Please design the front half of a small robot's torso chassis; 40 a year, indoor use. Datum: midway between the shoulders on their common axis; x left, y back, z up, in mm.

- Rear frame: meets you at y = 0. It has 1.6 pilots at (x ±39.8, z −32.5) and (±38.1, +10.2).
- Shoulder sockets: 15 diameter grooves, x ±35.8 to ±40.4, to be gripped without play.
- Power board: back at y = −17, holes at x ±22.5, z −9 and −58.
- Arm stop: a 2 thick dog at x ±24.9 to ±26.9 must stop 63° forward of straight down, its flat side 2.5 beyond that radius. It brings 0.73 N m.
- Chest posts pass at x ±17, z +8.5; cables pass between x ±15 above z −38.
- Chest and flank panels, 1.5 thick, leave a seam along the supplied torso curve, 1.3 wide at the chest and about 4 at the foot. Fill it and support their edges.

Half saddles, board posts, arm stops and curved seam ribs in one piece suit powder-printed PA12; 40 a year would not repay a mould.

A 2 mm plate at y = −12 to −14 ties them together. The saddles are 4.2 mm wide for the 4.6 mm grooves and end 0.3 mm short of the joint plane, so the screws squeeze the metal sockets rather than plastic on plastic. The lower posts do reach y = 0 and set the frames' distance. All four screws enter from the front through 2.3 mm holes.

Each arm stop is 4.5 mm wide, so it covers the 2 mm dog with room at both sides. The dog bears about 8.4 mm from the axis: 0.73 N m / 8.4 mm = 87 N, or roughly 14 MPa on the contact.

The seam rib is 1.1 mm wide at the chest and widens with the seam towards the foot, with ledges under both panel edges. Four posts, 3 mm high, hold the board, and the plate is cut away in the middle for cables and chest posts.

The model, in build123d:

```python
"""Front frame. Closes the saddles, and carries the power board. Heights count from the floor: the brief's datum lies at z = 138.5."""

import math
from functools import cache
from build123d import *

WALL = 1.5  # of the sintered shells
SEAM = 0.3  # between two shells
BOND = 0.1  # glue line, and the play of a ledge under a shell
BOSS_D, PILOT_D, CLEAR_D, HEAD_ROOM_D = 4.6, 1.6, 2.3, 4.6  # for 2 mm screws
CLAMP_GAP = 0.3  # two sintered halves each stand so far off their middle, so that their screws draw them onto the metal between them
SIDES = (1, -1)  # left, right
TRIM_SUNK = 0.2
GEAR_W = 4
TORSO_ROWS = [  # height, half width; depth to the front and to the back
    (24, 29.1, 29.9, 29.7), (33, 33.2, 32.4, 32.6), (42, 36.4, 34.5, 35), (52, 39.2, 36.4, 37.1), (62, 41.6, 37.9, 38.8),
    (72, 43.7, 39.2, 40.1), (82, 45.6, 40.4, 41.2), (92, 47.1, 41.3, 42.1), (102, 48.3, 42, 42.7), (112, 49.2, 42.3, 43),
    (122, 49.6, 42, 43.1), (131, 49.5, 41, 43), (139, 49, 39.1, 42.5), (146, 48.2, 36.3, 41.5), (151.5, 46.6, 32.8, 39.9),
    (155.5, 43.3, 29.2, 37.8), (159, 38.5, 25.1, 35), (162, 33, 20.6, 31.8), (164.7, 27, 15.8, 28.2), (167.2, 20.5, 10.8, 24.2),
]
TORSO_FOOT = 28.9
SEAM_ROWS = [  # height, x, and how much the rib widens to each side
    (27, 14.8, 2.9), (29.2, 17.1, 1.3), (31, 18.5, 0.6), (34, 20, 0.35), (40, 22, 0.3), (55, 25.1, 0.25), (73, 28.4, 0.15),
    (92, 31.6, 0.05), (111, 35.2, 0), (130, 40.1, 0), (141, 43.4, 0), (149, 44.9, 0),
]
SEAM_TIP, RIB_W, RIB_LEDGE = 153.6, 1.1, 2.6
PLATE_Y, PLATE_T = 12, 2  # inner faces of the two frames' plates
FLOOR_Z = 74.4
PLATE_EDGE = [(36, FLOOR_Z), (36, 102), (39.5, 104), (41, 120), (41, 146), (34, 146), (30, 154)]  # the leads pass round its lower part
FRAME_SCREWS = [(s * x, z) for s in SIDES for x, z in ((39.8, 106), (38.1, 148.7))]
POWER_Y = -17
POWER_Z = 105
POWER_HOLES = [(s * 22.5, t * 24.5) for s in SIDES for t in SIDES]
SHOULDER_X = 55
SHOULDER_Z = 138.5
SADDLE_D, SADDLE_FROM, SADDLE_TO = 15, 14.6, 19.2
SWING_GEAR_AT = 23.3
CLUTCH_D = 13
GEAR_HUB_H = 0.8  # keeps the dog off the pinion
SWING_HALF = 60
OVERRUN = 3
DOG_W = 5
CLUTCH_AT = SWING_GEAR_AT + GEAR_W + GEAR_HUB_H
FAR = 400


def leg(hypotenuse, other):
    return math.sqrt(hypotenuse**2 - other**2)


def across(y):
    """The plane at that y, drawn in x and z; extrusions from it run toward the front."""
    return Plane.XZ.offset(-y)


def block(x, y, z, mode=Mode.ADD):
    """A box between two values on each axis."""
    with Locations((sum(x) / 2, sum(y) / 2, sum(z) / 2)):
        Box(*(abs(b - a) for a, b in (x, y, z)), mode=mode)


def rods(places, d, y0, y1, mode=Mode.ADD):
    """Posts or holes along y at (x, z)."""
    with Locations(*[(x, (y0 + y1) / 2, z) for x, z in places]):
        Cylinder(d / 2, abs(y1 - y0), rotation=(90, 0, 0), mode=mode)


def shafts(places, d, x0, x1, mode=Mode.ADD):
    """Posts or holes along x at (y, z)."""
    with Locations(*[((x0 + x1) / 2, y, z) for y, z in places]):
        Cylinder(d / 2, abs(x1 - x0), rotation=(0, 90, 0), mode=mode)


def oval(points):
    return Wire([Edge.make_spline([Vector(p) for p in points], periodic=True, parameters=list(range(len(points) + 1)))])


def turns(count):
    return [2 * math.pi * k / count for k in range(count)]


@cache
def torso_body(inset=0.0):
    """The torso's skin, or the surface that lies so far under it."""
    sections = []
    for k, (z, *sizes) in enumerate(TORSO_ROWS):
        below, above = TORSO_ROWS[max(k - 1, 0)], TORSO_ROWS[min(k + 1, len(TORSO_ROWS) - 1)]
        slopes = [(b - a) / (above[0] - below[0]) for a, b in zip(below[1:], above[1:])]
        rise = inset * slopes[0] / math.hypot(1, slopes[0])
        half, front, back = (size + slope * rise - inset * math.hypot(1, slope) for size, slope in zip(sizes, slopes))
        sections.append(oval([(-half * math.sin(t), math.cos(t) * (back if math.cos(t) > 0 else front), z + rise) for t in turns(20)]))
    return Solid.make_loft(sections)


def torso_at(z):
    """Half width, front and back of the torso at that height."""
    a, b = next((a, b) for a, b in zip(TORSO_ROWS, TORSO_ROWS[1:]) if b[0] >= z)
    return [u + (v - u) * (z - a[0]) / (b[0] - a[0]) for u, v in zip(a[1:], b[1:])]


@cache
def flank_zone(grow=0.0):
    """The fan that the left flank lies in: its sides run from the torso's axis through the seams."""
    outlines = []
    for x in (10, 60):
        edge = []
        for z, seam_x, flare in SEAM_ROWS:
            half, front, _ = torso_at(z)
            slope = front * leg(1, seam_x / half) / seam_x
            edge.append((x * slope + (grow + math.copysign(flare, grow)) * math.hypot(1, slope), z + grow * (z > 145) / 2))
        points = [Vector(x, -y, z) for y, z in edge] + [Vector(x, 0, SEAM_TIP + grow)] + [Vector(x, y, z) for y, z in reversed(edge)]
        heights = [row[0] for row in SEAM_ROWS] + [SEAM_TIP + 5]
        steps = heights + [2 * heights[-1] - z for z in reversed(heights[:-1])]
        outlines.append(Wire([Edge.make_spline(points, parameters=steps), Edge.make_line(points[-1], points[0])]))
    return Solid.make_loft(outlines, ruled=True)


@cache
def seam_rib():
    """The left grey rib that shows between the panels, with the ledge that their edges lie on."""
    with BuildPart() as ledge:
        add(flank_zone(RIB_LEDGE))
        add(flank_zone(-RIB_LEDGE + 0.6), mode=Mode.SUBTRACT)
        block((0, FAR), (-FAR, FAR), (TORSO_FOOT + 3, SHOULDER_Z - 6), Mode.INTERSECT)
        add(torso_body(WALL + BOND), mode=Mode.INTERSECT)
        add(torso_body(WALL + 1.3), mode=Mode.SUBTRACT)
    with BuildPart() as rib:
        add(flank_zone(RIB_W / 2))
        add(flank_zone(-RIB_W / 2), mode=Mode.SUBTRACT)
        block((0, FAR), (-FAR, FAR), (TORSO_FOOT, FAR), Mode.INTERSECT)
        add(torso_body(TRIM_SUNK), mode=Mode.INTERSECT)
        add(torso_body(WALL + 2.2), mode=Mode.SUBTRACT)
        add(ledge.part)
    return rib.part


SADDLE_X = (SHOULDER_X - SADDLE_TO + 0.2, SHOULDER_X - SADDLE_FROM - 0.2)
FRAME_SCREW_Y = -7  # seat of the screws' heads, and front of the lugs that draw the saddles shut


def frame_half(way):
    """What the front (way -1) and the rear frame (1) share: plate, seam ribs, posts and half a saddle for each socket."""
    inner, outer = way * PLATE_Y, way * (PLATE_Y + PLATE_T)
    near, lean = CLUTCH_D / 2 + 0.7, math.radians(SWING_HALF + OVERRUN)
    flank = lambda y: DOG_W / 2 / math.sin(lean) - y / math.tan(lean)
    with BuildPart() as struts:
        for x, z in ((28, FLOOR_Z + 0.8), (35, 112), (38.5, 143)):
            block((x - 2.5, x + 3.5), (inner, way * 50), (z - 0.8, z + 0.8))
        add(torso_body(WALL + 0.7), mode=Mode.INTERSECT)
    with BuildPart() as side:
        add(seam_rib())
        block((0, FAR), (way * SEAM / 2, way * FAR), (0, FAR), Mode.INTERSECT)
        add(struts.part)
    with BuildPart() as frame:
        with BuildSketch(across(inner)):
            Polygon(*PLATE_EDGE, *[(-x, z) for x, z in reversed(PLATE_EDGE)], align=None)
        extrude(amount=-way * PLATE_T)
        for s in SIDES:
            saddle = (s * SADDLE_X[0], s * SADDLE_X[1])
            block(saddle, (way * CLAMP_GAP, inner), (SHOULDER_Z - 12.5, SHOULDER_Z + 7.5))
            block(saddle, (way * CLAMP_GAP, 8 if way > 0 else FRAME_SCREW_Y), (SHOULDER_Z, FRAME_SCREWS[-1][1] + 2.3))
            with BuildSketch(Plane.YZ.offset(s * (SHOULDER_X - CLUTCH_AT + 0.3))):  # the clutch washer's dog stops here
                Polygon(*[(way * y, SHOULDER_Z + z) for y, z in ((near, flank(near)), (PLATE_Y, flank(PLATE_Y)), (PLATE_Y, 4), (near, 3))[::way]], align=None)
            extrude(amount=4.5, dir=(-s, 0, 0))
        rods([(x, z) for x, z in FRAME_SCREWS if z < SHOULDER_Z], BOSS_D + 2.4, 0, outer)
        shafts([(0, SHOULDER_Z)], SADDLE_D, -60, 60, Mode.SUBTRACT)
        add([side.part, side.part.mirror(Plane.YZ)])
    return frame.part


inner, outer = -PLATE_Y, -PLATE_Y - PLATE_T
board_holes = [(x, POWER_Z + z) for x, z in POWER_HOLES]
with BuildPart() as frame:
    add(frame_half(-1))
    block((-24, 24), (outer, inner), (SHOULDER_Z + 5, FAR), Mode.SUBTRACT)  # the chest's posts pass here
    block((-15.8, 15.8), (outer, inner), (100, FAR), Mode.SUBTRACT)  # way for the cables
    rods(board_holes, BOSS_D, POWER_Y, outer)
    rods(board_holes, PILOT_D, POWER_Y, inner, Mode.SUBTRACT)
    rods(FRAME_SCREWS, HEAD_ROOM_D, FRAME_SCREW_Y, outer - 4, Mode.SUBTRACT)
    rods(FRAME_SCREWS, CLEAR_D, 0, outer, Mode.SUBTRACT)

result = frame.part
```
